A robot's mast stands on an 8 mm aluminium shelf. This part joins the two. Datum: the mast's axis on the shelf's top face.
- Shelf: four M6 threads on a 110 mm circle, two across and two fore and aft. Sleeve and cables come up through its opening, a 50 mm hole crossed by a slot, 88 mm across by 44 mm fore and aft.
- Mast: a hollow column, 76 mm wide and 72 mm deep, with four M5 threads in its end, at 60 mm across by 57 mm fore and aft. It is screwed on before the mast is set on the shelf.
- A soft 45 mm sleeve for mist comes up through the centre, and cables enter beside it from left and right.
- Worst load: 65 N sideways at the head, 580 mm up, so 38 N m.
- The shelf screws must be reachable from above with the mast in place.
- Quantity: 200 a year.

With 38 N m to pass between two screw patterns, a plain thick disc is the simplest joint. I cut it by laser from 12 mm aluminium, 130 mm across, and finish the holes on a mill.

The M5 screws come from below into the column. Their heads sink into 10 mm counterbores 6 mm deep, which leaves 6 mm of metal under them and a flat face on the shelf. The M6 screws go down outside the column, whose faces lie at 38 and 36 mm, while the screws stand at 55.

If the disc tips about its edge, the farthest M6 screw takes about 200 N, which is little for its size.

The opening is a 50 mm hole for the sleeve, crossed by a slot 88 x 44 mm. The slot reaches past the column's sides, so the cables can come in at an angle. It leaves 1.5 mm to the counterbores.

CAD program (build123d, mm):

```python
"""Mast foot."""

from build123d import *

CLEAR = {3: 3.4, 4: 4.5, 5: 5.5, 6: 6.6, 8: 9}  # ISO 273 medium
COUPLING_D = 45
FOOT_D = 130
FOOT_T = 12
FOOT_PCD = 110
PORT_PITCH = (60, 57)
WAY_D = 44
FOOT_WAY_W = 88  # the cables come in from left and right, beside the sleeve
CENTRE = ((0, 0),)


def grid(pitch_x, pitch_y, at=(0, 0)):
    """The corners of a rectangle; with one pitch 0, the ends of a line."""
    return sorted({(at[0] + i * pitch_x / 2, at[1] + j * pitch_y / 2) for i in (-1, 1) for j in (-1, 1)})


def boss(d, start, end, at=CENTRE, on=Plane.XY, mode=Mode.ADD):
    with BuildSketch(on.offset(start)) as circles:
        with Locations(*at):
            Circle(d / 2)
    extrude(circles.sketch, end - start, dir=on.z_dir, mode=mode)


def bore(d, start, end, at=CENTRE, on=Plane.XY):
    boss(d, start, end, at, on, Mode.SUBTRACT)


def pad(width, length, start, end, r=0, at=CENTRE, on=Plane.XY, mode=Mode.ADD):
    with BuildSketch(on.offset(start)) as rectangles:
        with Locations(*at):
            RectangleRounded(width, length, r) if r else Rectangle(width, length)
    extrude(rectangles.sketch, end - start, dir=on.z_dir, mode=mode)


def pocket(width, length, start, end, r=0, at=CENTRE, on=Plane.XY):
    pad(width, length, start, end, r, at, on, Mode.SUBTRACT)


FOOT_SCREWS = grid(FOOT_PCD, 0) + grid(0, FOOT_PCD)


def mast_way(thickness, at=CENTRE):
    pocket(FOOT_WAY_W, WAY_D, 0, thickness, 6, at)
    bore(COUPLING_D + 5, 0, thickness, at)


with BuildPart() as foot:
    boss(FOOT_D, 0, FOOT_T)
    mast_way(FOOT_T)
    bore(CLEAR[6], 0, FOOT_T, FOOT_SCREWS)
    bore(CLEAR[5], 0, FOOT_T, grid(*PORT_PITCH))
    bore(10, 0, 6, grid(*PORT_PITCH))

result = foot.part
```
